We need the squeeze bulb of a hand pump that fills a pipe plug with air to 40 kPa. Each full stroke should move at least 25 ml at the start, the squeeze must stay below 100 N at full pressure, and the hand closes round no more than 50 mm. The bulb must spring back by itself to draw fresh air. Both ends fit over brass spigots 10 mm long and 8.4 mm thick, with two ridges of 9 mm; the shoulders behind them are 10 mm across at the hose end and 9.5 mm at the tail. Oily hands and a workshop bench are its surroundings, and 20,000 are made a year.

A stroke ends when the walls meet, after about two thirds of the volume. I make the bulb 41 mm across and 82 mm long, which holds about 42 ml and moves 28 ml. At 40 kPa the air pushes back on some 1,750 mm² with 70 N. The wall adds a little, and I expect about 80 N, to be tested.

Polychloroprene of about 45 Shore A stands oil, and an even 2.4 mm wall springs the bulb open again. The shape swells smoothly from neck to neck, with 5 mm blends at the roots.

The necks are 12 mm outside and 7.2 mm inside. The ridges stretch them by 25%, and that tension is what holds and seals them.

The bulb is pressed as two halves that meet at the widest ring. A mandrel for the whole bulb would be nearly 37 mm thick and could not leave through a 7.2 mm neck, even in segments, so each half has a solid core that leaves through its wide end. The halves are then cemented and cured together, as squash balls are. The necks' bores are formed without a seam, which would leak along the spigots.

The part in FreeCAD (millimetres):

```python
"""Bulb."""

import FreeCAD as App
import Part
from FreeCAD import Vector

LIP_R = 0.5
BULB_L, BULB_NECK_D, BULB_BLEND = 82, 12, 5
BULB_SWELL = [(BULB_NECK_D / 2, 9), (12.2, 16), (17.9, 27), (20.7, 43), (17.5, 59), (12.3, 68), (BULB_NECK_D / 2, 73.5)]
BULB_WALL = 2.4
hollow = True

neck = BULB_NECK_D / 2
curve = Part.BSplineCurve()
curve.interpolate([Vector(x, 0, z) for x, z in BULB_SWELL])
swell = curve.toShape()


def blend(end, middle):
    """Arc tangent to the neck and the swell: its swell parameter and its three points."""
    for _ in range(60):
        u = (end + middle) / 2
        point = swell.valueAt(u)
        normal = Vector(0, 1, 0).cross(swell.tangentAt(u))
        centre = point + normal * BULB_BLEND
        if centre.x < neck + BULB_BLEND:
            end = u
        else:
            middle = u
    start = Vector(neck, 0, centre.z)
    mid = centre + ((start - centre) + (point - centre)).normalize() * BULB_BLEND
    return u, start, mid, point


halfway = swell.getParameterByLength(swell.Length / 2)
u0, low_neck, low_mid, low_swell = blend(swell.FirstParameter, halfway)
u1, high_neck, high_mid, high_swell = blend(swell.LastParameter, halfway)

bottom, bottom_rim = Vector(0, 0, 0), Vector(neck, 0, 0)
top, top_rim = Vector(0, 0, BULB_L), Vector(neck, 0, BULB_L)
outline = Part.Wire(
    [
        Part.makeLine(bottom, bottom_rim),
        Part.makeLine(bottom_rim, low_neck),
        Part.Arc(low_neck, low_mid, low_swell).toShape(),
        curve.toShape(u0, u1),
        Part.Arc(high_swell, high_mid, high_neck).toShape(),
        Part.makeLine(high_neck, top_rim),
        Part.makeLine(top_rim, top),
        Part.makeLine(top, bottom),
    ]
)
bulb = Part.Face(outline).revolve(Vector(0, 0, 0), Vector(0, 0, 1), 360)
if hollow:
    ends = [face for face in bulb.Faces if isinstance(face.Surface, Part.Plane)]
    bulb = bulb.makeThickness(ends, -BULB_WALL, 1e-4, True)
bottom_face = min(bulb.Faces, key=lambda face: face.CenterOfMass.z)
lip = max(bottom_face.Edges, key=lambda edge: edge.Length)
bulb = bulb.makeFillet(LIP_R, [lip])

result = bulb
Part.show(result)
```
